Fitters reach the motor plugs of a small warehouse truck through two hand holes in its floor plate. Each hole needs a cover that keeps dirt out and comes off with simple tools.

- Opening: 154 x 80 mm with 20 mm corner radii, in a 10 mm steel plate.
- The plate has four M4 threads round the opening, on a rectangle of 166 x 60 mm with the same centre.
- The cover goes on from below. The plate's underside is 17 mm above the floor, and at least 10 mm must stay free under everything.
- On one long-axis end, a 17 mm washer sits 103 mm from the opening's centre.
- It carries no load except resting cables.
- Indoor concrete floors, with dust and grit.
- 200 a year.

Only dirt and a few cables bear on this cover, so a flat sheet is enough. It is laser cut from 2 mm DC01, tumbled and powder coated.

The outline is 178 x 92 mm. It laps the opening by 12 mm at the ends, where the screws are, and by 6 mm along the sides. The ends stop 89 mm from the centre, and the washer begins at 94.5 mm, so 5.5 mm stays free.

Four 4.5 mm holes on 166 x 60 mm match the threads and leave some play for the welded floor plate. With 2 mm of sheet and low button heads of 2.2 mm, 12.8 mm remains above the floor. The corners have a 6 mm radius, so they do not catch a hand working from below.

The model, in FreeCAD:

```python
"""Floor hatch."""

import FreeCAD as App
import Part
from FreeCAD import Vector

HAND_HOLE = (154, 80)
HATCH_LAP = (12, 6)
HATCH_HOLES = (166, 60)
HATCH_T = 2
CLEAR = {3: 3.4, 4: 4.5, 5: 5.5, 6: 6.6, 8: 9}

length = HAND_HOLE[0] + 2 * HATCH_LAP[0]
width = HAND_HOLE[1] + 2 * HATCH_LAP[1]

hatch = Part.makeBox(length, width, HATCH_T, Vector(-length / 2, -width / 2, -HATCH_T))
corners = [e for e in hatch.Edges if e.BoundBox.ZLength > HATCH_T / 2]
hatch = hatch.makeFillet(6, corners)

holes = [
    Part.makeCylinder(CLEAR[4] / 2, HATCH_T + 2, Vector(x, y, -HATCH_T - 1))
    for x in (-HATCH_HOLES[0] / 2, HATCH_HOLES[0] / 2)
    for y in (-HATCH_HOLES[1] / 2, HATCH_HOLES[1] / 2)
]
hatch = hatch.cut(holes)

result = hatch
Part.show(result)
```
